A 14 mm square camera has to fit a quadcopter's 19.3 mm wide nose bay, tilt there and keep its lens from being scraped. Datum: tilt axis, mm.

- Camera body: from 3.5 ahead of the axis to 4.5 behind it, with M2 threads in its sides on the axis. The lens barrel is 10 mm across and ends 10.5 ahead, with the crown of its glass sunk 0.3 behind that end.
- The bay's walls are 2.5 mm plates. An M2 screw passes through each into the camera and, when tightened, must lock the tilt.
- Each wall has an arc slot 4 mm wide, at 6.5 mm radius, running down from level behind the axis. Its ends limit the tilt to 0 to 40° up.
- The lower deck is 9.5 mm below the axis. The roof is open over the lens.
- The angle is set by finger.
- 600 a year.

The shape has inward lobes, outward pins and thin webs, so I print it in PA12 powder; a mould would need several slides.

A solid lobe 2.65 mm thick on each side fills the gap between camera and wall. Tightening the screw squeezes wall, lobe and camera together, and friction holds the angle. The lobes hang from the brow on webs 1.3 mm thick, which flex so that the clamping force reaches the camera. The webs lie in the print's layers, where they bend best.

Each lobe runs back to a 3.2 mm pin, 2 mm long, that rides in the wall's slot and ends the travel. In front, a shield 12.8 mm across surrounds the lens and ends flush with it, with 0.2 mm of play round the barrel. A tab on the brow gives a finger something to push.

CAD program (FreeCAD, mm):

```python
"""Camera cradle. Widens the camera to the bay and shields its lens. The pivot screws pass through its lobes into the camera's own threads."""

import math
import FreeCAD as App
import Part
from FreeCAD import Vector

lead_in = 0.3  # chamfer at the mouths of the holes, the shield's front, the lobes' inner faces and the pins' ends
bay_w = 19.3  # standard bay for 19 mm micro cameras, and for 14 mm nano cameras in a cradle
stop_radius = 6.5
stop_d = 3.2
stop_length = 2
camera_w = 14
camera_front = -3.5
camera_back = 4.5
lens_d = 10
lens_front = -10.5
print_play = 0.2
shield_d, shield_top, shield_top_w = 12.8, 6.7, 9.6
brow_front, brow_back, brow_low, brow_high = -5.3, -1, 5.8, 8.4
grip_w, grip_front, grip_back, grip_h = 5.2, -7, -3, 9  # tab on the brow, by which a finger sets the tilt
boss_d, web_t, cradle_hole = 6, 1.3, 2.4


def outline(plane, turns):
    """A face on the plane, bounded by arcs (x, y, radius) and their tangents, anticlockwise."""
    angles = []  # from each arc's centre to the start of the tangent that leaves it
    for (x0, y0, r0), (x1, y1, r1) in zip(turns, turns[1:] + turns[:1]):
        heading = math.atan2(y1 - y0, x1 - x0) - math.asin((r1 - r0) / math.hypot(x1 - x0, y1 - y0))
        angles.append(heading - math.pi / 2)
    arcs = []
    for (x, y, r), start, end in zip(turns, angles[-1:] + angles[:-1], angles):
        sweep = (end - start) % (2 * math.pi)
        arcs.append([
            plane.multVec(Vector(x + r * math.cos(a), y + r * math.sin(a), 0))
            for a in (start, start + sweep / 2, start + sweep)
        ])
    edges = []
    for arc, following in zip(arcs, arcs[1:] + arcs[:1]):
        edges += [Part.Arc(*arc).toShape(), Part.LineSegment(arc[-1], following[0]).toShape()]
    return Part.Face(Part.Wire(edges))


def window(plane, x0, y0, x1, y1, radius):
    """A rectangle with rounded corners."""
    return outline(plane, [
        (x0 + radius, y0 + radius, radius),
        (x1 - radius, y0 + radius, radius),
        (x1 - radius, y1 - radius, radius),
        (x0 + radius, y1 - radius, radius),
    ])


def across(y):
    """The upright plane at y; its normal points to the nose."""
    return App.Placement(Vector(0, y, 0), App.Rotation(Vector(1, 0, 0), 90))


def along(x):
    """The upright plane at x, with y to the right and z up."""
    return App.Placement(Vector(x, 0, 0), App.Rotation(Vector(1, 1, 1), 120))


# shield round the lens; the camera's face seats on its back
shield = outline(across(camera_front), [
    (0, 0, shield_d / 2),
    (shield_top_w / 2 - 0.6, shield_top - 0.6, 0.6),
    (0.6 - shield_top_w / 2, shield_top - 0.6, 0.6),
]).extrude(Vector(0, lens_front - camera_front, 0))
shield = shield.makeChamfer(lead_in, [e for e in shield.Edges if abs(e.CenterOfMass.y - lens_front) < 1e-4])

# brow
brow = window(along(-bay_w / 2), brow_front, brow_low, brow_back, brow_high, 0.5).extrude(Vector(bay_w, 0, 0))

# finger tab
tab = window(along(-grip_w / 2), grip_front, brow_low, grip_back, grip_h, 0.5).extrude(Vector(grip_w, 0, 0))

# room for the camera under the brow
room_w = camera_w + 2 * print_play
room = window(across(camera_back), -room_w / 2, -room_w / 2, room_w / 2, room_w / 2, 1)
room = room.extrude(Vector(0, camera_front - camera_back, 0))
cradle = shield.multiFuse([brow, tab]).removeSplitter().cut(room)

for side in (-1, 1):
    face = along(side * bay_w / 2)

    # solid lobe from the pivot to the stop pin; it lies on the camera's side
    lobe = outline(face, [(0, 0, boss_d / 2), (stop_radius, 0, stop_d / 2 + 0.8)])
    lobe = lobe.extrude(Vector(-side * (bay_w - camera_w) / 2, 0, 0))
    lobe = lobe.makeChamfer(lead_in, [e for e in lobe.Edges if abs(e.CenterOfMass.x - side * camera_w / 2) < 1e-4])

    # springy web up to the brow
    web = outline(face, [(0, 0, boss_d / 2 - 0.5), ((brow_front + brow_back) / 2, brow_low + 0.8, 1.6)])
    web = web.extrude(Vector(-side * web_t, 0, 0))

    # stop pin
    pin = Part.makeCylinder(stop_d / 2, stop_length, Vector(side * bay_w / 2, stop_radius, 0), Vector(side, 0, 0))
    pin_end = side * (bay_w / 2 + stop_length)
    pin = pin.makeChamfer(lead_in, [e for e in pin.Edges if abs(e.CenterOfMass.x - pin_end) < 1e-4])

    cradle = cradle.multiFuse([lobe, web, pin]).removeSplitter()

# lens hole, countersunk from the camera's side
mouth = Vector(0, camera_front, 0)
lens_r = lens_d / 2 + print_play
cradle = cradle.cut(Part.makeCylinder(lens_r, camera_front - lens_front, mouth, Vector(0, -1, 0)))
cradle = cradle.cut(Part.makeCone(lens_r + lead_in, lens_r, lead_in, mouth, Vector(0, -1, 0)))

# pivot holes, countersunk from outside
for side in (-1, 1):
    mouth = Vector(side * bay_w / 2, 0, 0)
    inward = Vector(-side, 0, 0)
    cradle = cradle.cut(Part.makeCylinder(cradle_hole / 2, bay_w / 2, mouth, inward))
    cradle = cradle.cut(Part.makeCone(cradle_hole / 2 + lead_in, cradle_hole / 2, lead_in, mouth, inward))

result = cradle
Part.show(result)
```
